- Seats one rotor bearing of a peristaltic pump head in a clear polycarbonate hub, which cracks if stretched hard.
- Datum: rotor axis; z = 0 at the head's middle plane, rising outward.
- Hub: a hole 31.00 mm across at z = 19 mm, narrowing by 0.6° a side to its outer end at 28.5 mm. Around its inner end lies a flat face.
- Bearing: 12 × 28 × 8 mm, from z = 17.35 to 25.35 mm. It is fitted from inside and pushed outward by the rotor.
- Rotor: a 47 mm plate turns at up to 600 rpm with its outer face at z = 15 mm, plus 0.35 mm of float. A hand tool 11 mm wide must reach the shaft's end from outside.
- Load: tube drag of 0.64 N m / 16.1 mm = 40 N, shared by two bearings; the tube's squeezing force is extra and still to be measured.
- Spilled water, dilute ethanol and detergent may reach it.
- Two per pump, 4,000 a year; one mould available.

Pressing a steel bearing straight into polycarbonate risks cracks, so a sleeve goes between them. Acetal stands the liquids, moulds well and can be bored afterwards.

The outside has the hub's own 0.6° taper and is 0.03 mm larger. With the bearing's 0.02 mm press added, that stretches the hub by up to 0.05 / 31 = 0.16% at the drawn sizes. So light a fit can't be trusted with end thrust, so a 34 mm rim, 1.5 mm thick, bears on the hub's inner face instead. The rim stays 2.1 mm clear of the turning plate even when the rotor floats outward.

The hub's hole and the cup's outside are both moulded, though, and at this size even a close moulding strays by about 0.05 mm either way. Left so, the fit runs from 0.07 mm loose to 0.13 mm tight, and the hub's stretch reaches (0.13 + 0.02) / 31 = 0.48%, too much for polycarbonate that meets ethanol and detergent. Before cups are made in number, their mould must be trimmed to suit measured hubs, and each cup must be tried in its hub: laid in without force, its rim must stand 0.5 to 2.4 mm off the hub's inner face. On this taper that means 0.01 to 0.05 mm of press, and a stretch of at most 0.07 / 31 = 0.23% at room temperature.

The seat is moulded about 0.5 mm small and bored to 27.98 mm, because a moulded bore would not hold a 0.02 mm press. A 0.5 mm chamfer leads the bearing in.

Behind the bearing a 3.15 mm thick shelf passes the thrust to the rim. Its opening widens from 21.4 to 22.5 mm, which leaves the shaft and the hand tool free. The wall round the bearing is 1.5 mm.

CAD program (CadQuery, mm):

```python
"""Bearing cup."""

from math import radians, tan
import cadquery as cq

HUB_H = 28.5
TRACK_H = 19
LEAD_IN = 0.5
CUP_D, CUP_MOUTH, CUP_RIM = 31, 21.5, 1.5
PLATE_T = 3
PLATE_IN = 12
WASHER_T = 2
END_FLOAT = 0.35
BEARING_D = 28
BEARING_W = 8
BEARING_Z = PLATE_IN + PLATE_T + WASHER_T + END_FLOAT
LIGHT_PRESS = 0.02
SLIP = 0.03


def drafted(d, z0, z1, draft):
    """Profile points of a cone along z, d across at z0 and narrowing toward z1."""
    return [(d / 2, z0), (d / 2 - abs(z1 - z0) * tan(radians(draft)), z1)]


def bearing_cup_moulding():
    """Its rim bears on the inside of the hub and takes the thrust, so both its fits are light enough for polycarbonate."""
    rim_r = CUP_D / 2 + CUP_RIM
    profile = [
        (rim_r, TRACK_H - CUP_RIM),
        (rim_r, TRACK_H),
        *drafted(CUP_D + SLIP, TRACK_H, HUB_H, 0.6),
        *drafted(CUP_MOUTH + 1, HUB_H, BEARING_Z + BEARING_W, 10),
        *reversed(drafted(BEARING_D - 0.5, TRACK_H - CUP_RIM, BEARING_Z + BEARING_W, 0.6)),
    ]
    return cq.Workplane("XZ").polyline(profile).close().revolve(360, (0, 0), (0, 1))


bearing_seat = cq.Workplane("XY").circle((BEARING_D - LIGHT_PRESS) / 2).extrude(BEARING_Z + BEARING_W)

result = (
    bearing_cup_moulding()
    .cut(bearing_seat)
    .faces("<Z")
    .edges(cq.selectors.RadiusNthSelector(0))
    .chamfer(LEAD_IN)
)
```
